Two mirrored halves form the narrow chute in which a 13.8 kV switch blade's arc is put out by gas from the walls. This is the half nearer the main blades. The datum is the chute's lower back corner in the blade's plane: x outward, y up.

The blade's tip, 4.4 mm thick, comes in from outside on a 355 mm radius about (30, −270), and leaves outward and down. A 4 mm bracket with a 0.8 mm contact strip on each face enters above y 95. Rivet heads 7 mm across and 2.4 mm high stand on the strip at (30, 105) and (30, 125); M5 screws pass at (46, 105) and (46, 125). The strip's free end, 28 mm wide from x 22, reaches down to y 55 and springs 2.5 mm toward this half. A 6 mm spring, 7.7 mm long, backs it at (40, 63). A rubber buffer 6 mm thick, which stops the closing blade, is glued into this half's slot from x 0 to 19 and y 50 to 90; the other half squeezes it to 5.6. There is room for 20 mm of thickness. 120 a year.

The wall must give off gas in the arc and insulate. Acrylic does both, and cast sheet can be routed without a mould.

The half is 150 × 150 × 12. A recess 2.8 deep makes half of a 5.6 slot, which fits the bracket with its strips and keeps the walls 0.6 mm from the tip. A 13 mm land along the top closes the slot, with a third screw through it. The lower outer corner is rounded to 110 mm where the blade leaves, and a 7 mm bevel at this mouth guides it back in.

Behind the strip a pocket 6.5 deep leaves 3.7 mm for its 2.5 mm of spring. The coil spring sits in a 6.5 mm bore, 10.5 deep, which gives it 10.5 − 2.8 = 7.7 mm. Two 8 mm pockets clear the rivet heads.

The part in build123d (millimetres):

```python
"""Inner chute half."""

from build123d import *

BLADE_X = 230
FLICKER_Y = 190
FLICKER_L = 135
FLICKER_T = 4
TIP_W = 10
CHUTE_X, CHUTE_Y, CHUTE_T, CHUTE_SCREWS, FINGER_T = (200, 350), (270, 420), 12, (375, 395), 0.8
ARC_SLOT = FLICKER_T / 2 + FINGER_T
CHUTE_POCKET = 6.5
CHUTE_NOSE = 110
CHUTE_MOUTH = 7
FINGER_END = FLICKER_Y + FLICKER_L
FINGER_ROOT = CHUTE_SCREWS[0] - 10
FINGER_W = 16
FINGER_TAB = 12
CATCH_AT = (BLADE_X + TIP_W / 2 + 5, FINGER_END + 8)
CHUTE_SEAT_D = 6.5
CHUTE_SEAT = 10.5
RIVET_POCKET = 8
CLEAR = {5: 5.5, 6: 6.6, 8: 9, 10: 11, 12: 13.5, 16: 17.5, 20: 22}  # clearance holes
Z = Vector(0, 0, 1)
UP = (Align.CENTER, Align.CENTER, Align.MIN)


def block(xs, ys, zs, mode=Mode.ADD):
    """A box between limits."""
    with Locations((min(xs), min(ys), min(zs))):
        Box(*(abs(b - a) for a, b in (xs, ys, zs)), align=Align.MIN, mode=mode)


def rod(d, way, length, *starts, mode=Mode.ADD):
    """A cylinder from each start along way."""
    with Locations(*(Plane(start, z_dir=way).location for start in starts)):
        Cylinder(d / 2, length, align=UP, mode=mode)


def drill(d, way, depth, *starts):
    rod(d, way, depth, *starts, mode=Mode.SUBTRACT)


def pierce(d, *points):
    """Holes right through, along z."""
    with Locations(*points):
        Hole(d / 2)


def make_outer_chute_half():
    """Gas-evolving wall of the arc slot; the origin is the chute's lower back corner in its middle plane."""
    width, height = CHUTE_X[1] - CHUTE_X[0], CHUTE_Y[1] - CHUTE_Y[0]
    x, root = BLADE_X - CHUTE_X[0], FINGER_ROOT - CHUTE_Y[0]
    with BuildPart() as part:
        with BuildSketch() as sketch:
            Rectangle(width, height, align=Align.MIN)
            fillet(sketch.vertices().sort_by_distance((width, 0))[0], CHUTE_NOSE)
        extrude(amount=CHUTE_T)
        chamfer(part.edges().group_by(Axis.Z)[0].sort_by_distance((width, 0))[:3], CHUTE_MOUTH)  # leads the blade in from 7 to either side
        block((0, width), (0, height - 13), (0, ARC_SLOT), Mode.SUBTRACT)
        with BuildSketch(), Locations((x + FINGER_TAB / 2, root)):  # room for the contact to spring
            RectangleRounded(FINGER_W + FINGER_TAB + 6, 46, 5, align=(Align.CENTER, Align.MAX))
        extrude(amount=CHUTE_POCKET, mode=Mode.SUBTRACT)
        drill(CHUTE_SEAT_D, Z, CHUTE_SEAT, (CATCH_AT[0] - CHUTE_X[0], CATCH_AT[1] - CHUTE_Y[0], 0))
        drill(RIVET_POCKET, Z, CHUTE_POCKET, *((x, y - CHUTE_Y[0], 0) for y in CHUTE_SCREWS))
        pierce(CLEAR[5], *((x + FINGER_W, y - CHUTE_Y[0]) for y in CHUTE_SCREWS), (width - 20, height - 6.5))
    return part.part


with BuildPart() as part:
    add(make_outer_chute_half())
    mirror(about=Plane.XY, mode=Mode.REPLACE)

result = part.part
```
